In the nose of a model aircraft, a tray carries the battery and camera. This part holds the tray's front end; two screws hold the rear. Heights count from the pod's axis, stations aft from the nose tip.

- Pod wall: round, 53.7 mm inside radius at station 135, growing by about 0.38 per mm aft. The part is bonded there, with its front face at 135.
- Tray tongue: 60 wide and 3 thick, its underside at height -13. It slides in from behind and reaches station 130.3; the tray's shoulders stand at 138.3.
- Load: about 30 N down on the tongue in a 3 g landing.
- An air-data hose, 4 mm across, passes about 30 below the axis.
- The battery bay above the axis stays open.
- Dry interior; 40 a year.

The part is a flat wall with a slot, so 3 mm plywood cut by laser does it without tools. It bonds well to the pod and fits between station 135 and the tray's shoulders.

I keep only the lower half of the disc, since the bay above the axis must stay open. Its radius is 53.7 mm, to sit against the wall at the front face.

The tongue's slot is 60.6 x 3.5 mm, which gives 0.6 of play in width and 0.5 in height, so the tray slides in by hand. Above it, 9.5 mm of wood keeps the tongue from lifting.

A 52 x 22 mm opening below lets the hose through. The bridge between the two openings is 8 mm high. With 30 N spread over 52 mm it sees 30 x 52 / 8 = 195 N mm, or 195 / 32 = 6 MPa, which is little for plywood.

The model, in OpenSCAD:

```openscad
// Nose former. Takes the battery tray's tongue

$fn = 192;

PLY = 3;
POD_WALL = 1.4;
NOSE = [[8, 7], [28, 16], [50, 24], [74, 32], [109, 45], [137, 56], [164, 66], [191, 73], [245, 81], [300, 87], [381, 91], [556, 91]];
NOSE_FORMER_Y = 135;
BATTERY_Z = -10;
TRAY_TONGUE = 60;

function rate(rows, i) = (rows[i + 1][1] - rows[i][1]) / (rows[i + 1][0] - rows[i][0]);

function slope(rows, i) =
    i == 0 ? rate(rows, 0) :
    i == len(rows) - 1 ? rate(rows, i - 1) :
    let (p = rate(rows, i - 1), q = rate(rows, i))
    p * q > 0 ? 2 * p * q / (p + q) : 0;

// The value at a station, on cubics that pass through the given rows and never overshoot them.
function smooth(rows, at) =
    let (
        passed = len([for (row = rows) if (row[0] <= at) 1]),
        k = min(max(passed - 1, 0), len(rows) - 2),
        step = rows[k + 1][0] - rows[k][0],
        t = (at - rows[k][0]) / step
    )
    (1 + 2 * t) * pow(1 - t, 2) * rows[k][1]
    + t * pow(1 - t, 2) * step * slope(rows, k)
    + t * t * (3 - 2 * t) * rows[k + 1][1]
    + t * t * (t - 1) * step * slope(rows, k + 1);

function nose_radius(y, inset = 0) =
    smooth(NOSE, y) - inset * norm([1, (smooth(NOSE, y + 2) - smooth(NOSE, y - 2)) / 4]);

// Sketch X and Y are the pod's X and Z; the former reaches forward from y.
module former_plane(y) {
    translate([0, y + PLY, 0])
        rotate([90, 0, 0])
            linear_extrude(height = PLY)
                children();
}

module slot_overall(length, width) {
    hull()
        for (side = [-1, 1])
            translate([side * (length - width) / 2, 0])
                circle(d = width);
}

radius = nose_radius(NOSE_FORMER_Y, POD_WALL + 0.05);

former_plane(NOSE_FORMER_Y)
    difference() {
        circle(radius);
        translate([-1.5 * radius, 0])
            square([3 * radius, radius + 1]);
        translate([-(TRAY_TONGUE + 0.6) / 2, BATTERY_Z - PLY])
            square([TRAY_TONGUE + 0.6, PLY + 0.5]);
        translate([0, -32])
            slot_overall(52, 22);
    }
```
